- Holds the connections where vacuum hose, air tube and signal lead leave a picking robot's base for its moving arm.
- Datum: the outer face's plane where it meets the base's flat top; y along the face.
- Two M5 threads in the base, 24 mm behind that plane, at y = -24 and 14.
- Vacuum: M20 bulkhead nipple for 22 mm hose, nut 30 mm across flats.
- Air and signal: M12 bulkheads, nuts 18 mm across flats.
- All three point straight out, and each nut must turn without hitting the next.
- The hose may push with 50 N.
- Dust, wiping, black. 150 a year.

Three holes facing out and two screws facing down make an angle: one laser-cut blank of 5052, bent once and powder coated.

The nuts set the face. The M20 nut is 34.6 mm over its corners, the M12 nuts 20.8 mm. The vacuum hole is at y = 8, 32 mm up. The small ones stand above each other at y = -23, 20 and 44 mm up. That leaves at least 3 mm between corners and keeps the lowest nut above the bend, which ends 6 mm up. The face is 66 mm wide and 58 mm high to hold them all.

At 3 mm the sheet is stiff enough: 50 N at 32 mm height bends the 66 mm wide foot of the face to 16 MPa. The foot runs 34 mm back, 10 mm past the screws. They go in before the fittings, while the driver has room.

The model, in build123d:

```python
"""Service bracket."""

from build123d import *

CLEAR = {3: 3.4, 4: 4.5, 5: 5.5, 6: 6.6, 8: 9, 16: 17.5}
BRACKET_T, BRACKET_SPAN, BRACKET_FOOT, BRACKET_HIGH = 3, (-38, 28), 34, 58
BRACKET_SCREWS = [(-24, -24), (-24, 14)]  # x from the outer face, and y along it
VACUUM_PORT, AIR_PORT, SIGNAL_PORT = (8, 32), (-23, 20), (-23, 44)  # y, and height over the base
DOWN = (Align.CENTER, Align.CENTER, Align.MAX)


def contour(points, plane=Plane.XY, radius=0):
    """A closed outline of straights. A point with a third number is reached by an arc of that radius (positive: clockwise)."""
    with BuildSketch(plane) as sketch:
        with BuildLine():
            for a, b in zip(points, [*points[1:], points[0]]):
                RadiusArc(a[:2], b[:2], b[2]) if len(b) > 2 else Line(a[:2], b[:2])
        make_face()
        if radius:
            fillet(sketch.vertices(), radius)
    face = sketch.sketch.face()
    return face if face.normal_at().dot(plane.z_dir) > 0 else -face


def level(z, up=True):
    """A face at that height to drill from; x and y stay the piece's own."""
    return lambda points: [Plane((x, y, z), (1, 0, 0), (0, 0, 1 if up else -1)) for x, y in points]


def sink(places, d, depth, lead_in=0):
    """Flat-bottomed holes that go in against each place's Z."""
    with Locations(*places):
        Cylinder(d / 2, depth, align=DOWN, mode=Mode.SUBTRACT)
        if lead_in:
            Cone(d / 2, d / 2 + lead_in, lead_in, align=DOWN, mode=Mode.SUBTRACT)


PORTS = [(VACUUM_PORT, 20.5), (AIR_PORT, 12.3), (SIGNAL_PORT, 12.3)]

t = BRACKET_T
section = [(-BRACKET_FOOT, 0), (-2 * t, 0), (0, 2 * t, -2 * t), (0, BRACKET_HIGH), (-t, BRACKET_HIGH), (-t, 2 * t), (-2 * t, t, t), (-BRACKET_FOOT, t)]
with BuildPart() as bracket:
    extrude(contour(section, Plane.XZ.offset(-BRACKET_SPAN[1])), BRACKET_SPAN[1] - BRACKET_SPAN[0])
    sink(level(t)(BRACKET_SCREWS), CLEAR[5], t)
    for (y, z), d in PORTS:
        sink([Plane((0, y, z), z_dir=(1, 0, 0))], d, t)

result = bracket.part
```
